Fingers turn this part to drive a tailstock's point forwards and back. It turns in a steel block without moving lengthwise. Depths are in mm from the block's rear face, going in.

- Bore: 15.875 H7, straight through.
- The sliding centre is tapped M8 x 1.25 left-hand, 38 deep. Its rear face travels between depths 15 and 40.4.
- A fixed bronze collar, open on one side, lies in the bore from depth 1.5 to 8.5. It has a 9.5 hole and a 15.8 outside diameter. It is slipped on sideways before both parts enter the bore, and it must hold this part against push and pull.
- Thrust from the centre: 500 N outwards.
- Finger torque: about 0.5 N m, with oily hands.
- Coolant and chips reach the outside.
- 2,000 a year.

Grip, journal and screw must run true to each other, so I make them in one piece. It is turned from free-cutting steel bar, with journal and thread cut in one chucking, and then blackened.

The screw's tip lies at depth 50.7 mm, which leaves 10.3 mm of overlap when the centre is fully out. The journal is 15.835 mm in diameter and ends at 13.7 mm, clear of the centre when it is back. A groove 7.1 mm wide and 9 mm in diameter takes the collar. The 5 mm flange ahead of the groove carries the thrust. An undercut of 6.3 mm lets the threading tool run out, and 500 N puts only 16 MPa on it.

Outside, a 26 mm rim needs about 19 N from each of two fingers for 0.5 N m, and a diamond knurl gives oily fingers a hold. An 18 mm neck sets the rim about 10 mm off the block, so fingers can get round it.

CAD program (build123d, mm):

```python
"""Knob. Knob, journal and feed screw in one piece; the rim has a diamond knurl.

Z runs outwards from the neck's shoulder, which stands 0.3 mm outside the block's rear face: depth in the block = -Z - 0.3.
"""

from build123d import *

BLOCK_L = 80
NOSE_X = -43.5
BORE = 5 / 8 * IN  # reamed H7
JOURNAL_PLAY = 0.04
RETAINER_INSET = 4.5
FEED = 8
CHAMFER = 0.8
KNOB_D, KNOB_L, CROWN_H, NECK_D, NECK_L = 26, 10.5, 4, 18, 9.5
KNURL_TEETH, KNURL_ROWS, KNURL_STEP, KNURL_DEPTH = 40, 8, 1, 0.4
JOURNAL_L, GROOVE_D, SCREW_L, KNOB_PLAY = 14, 9, 37, 0.3
UNDERCUT_D, UNDERCUT_L = 6.3, 3
COLLAR_L = 7
COLLAR_DOG_Z = 3
COLLAR_PLAY = 0.1
REAR_X = NOSE_X + BLOCK_L
RETAINER_X = REAR_X - RETAINER_INSET
JOURNAL_D = BORE - JOURNAL_PLAY
KNOB_X = REAR_X + KNOB_PLAY
COLLAR_X = RETAINER_X + COLLAR_DOG_Z
GROOVE_W, GROOVE_Z = COLLAR_L + COLLAR_PLAY, COLLAR_X - COLLAR_L / 2 - KNOB_X
UP = (Align.CENTER, Align.CENTER, Align.MIN)

rim, tip = NECK_L + KNOB_L, -JOURNAL_L - SCREW_L
with BuildPart() as diamond:
    with BuildSketch(Plane.YZ.offset(KNOB_D / 2 - KNURL_DEPTH - 0.1)):
        RegularPolygon(0.95 * KNURL_STEP, 4)
    extrude(amount=KNURL_DEPTH + 0.1, taper=45)
with BuildPart() as knob:
    for d, start, end, chamfers in [(FEED, tip, -JOURNAL_L - UNDERCUT_L, [tip]),
                                    (UNDERCUT_D, -JOURNAL_L - UNDERCUT_L, -JOURNAL_L, []),
                                    (JOURNAL_D, -JOURNAL_L, 0, [-JOURNAL_L]),
                                    (NECK_D, 0, NECK_L, [0]),
                                    (KNOB_D, NECK_L, rim, [NECK_L, rim])]:
        with Locations((0, 0, start)):
            Cylinder(d / 2, end - start, align=UP)
        for z in chamfers:
            rings = knob.edges().filter_by(GeomType.CIRCLE).filter_by_position(Axis.Z, z - 0.1, z + 0.1)
            chamfer(rings.sort_by(SortBy.RADIUS)[-1], CHAMFER)
    with BuildSketch(Plane.XZ):  # crown
        with BuildLine():
            arc = TangentArc((0, rim + CROWN_H), (KNOB_D / 2 - CHAMFER, rim), tangent=(1, 0))
            Polyline(arc @ 1, (0, rim), arc @ 0)
        make_face()
    revolve(axis=Axis.Z)
    with BuildSketch(Plane.XY.offset(GROOVE_Z)):  # ring groove for the thrust collar
        Circle(NECK_D / 2)
        Circle(GROOVE_D / 2, mode=Mode.SUBTRACT)
    extrude(amount=GROOVE_W / 2, both=True, mode=Mode.SUBTRACT)
    start = NECK_L + (KNOB_L - KNURL_ROWS * KNURL_STEP) / 2
    with BuildSketch(Plane.XY.offset(start)):  # knurl: staggered rows of diamonds on a sunk band
        Circle(KNOB_D)
        Circle(KNOB_D / 2 - KNURL_DEPTH, mode=Mode.SUBTRACT)
    extrude(amount=KNURL_ROWS * KNURL_STEP, mode=Mode.SUBTRACT)
    rows = [Location((0, 0, start + (k + 0.5) * KNURL_STEP), (k + 0.5) * 180 / KNURL_TEETH) for k in range(KNURL_ROWS)]
    with Locations(rows), PolarLocations(0, KNURL_TEETH):
        add(diamond)

result = knob.part
```
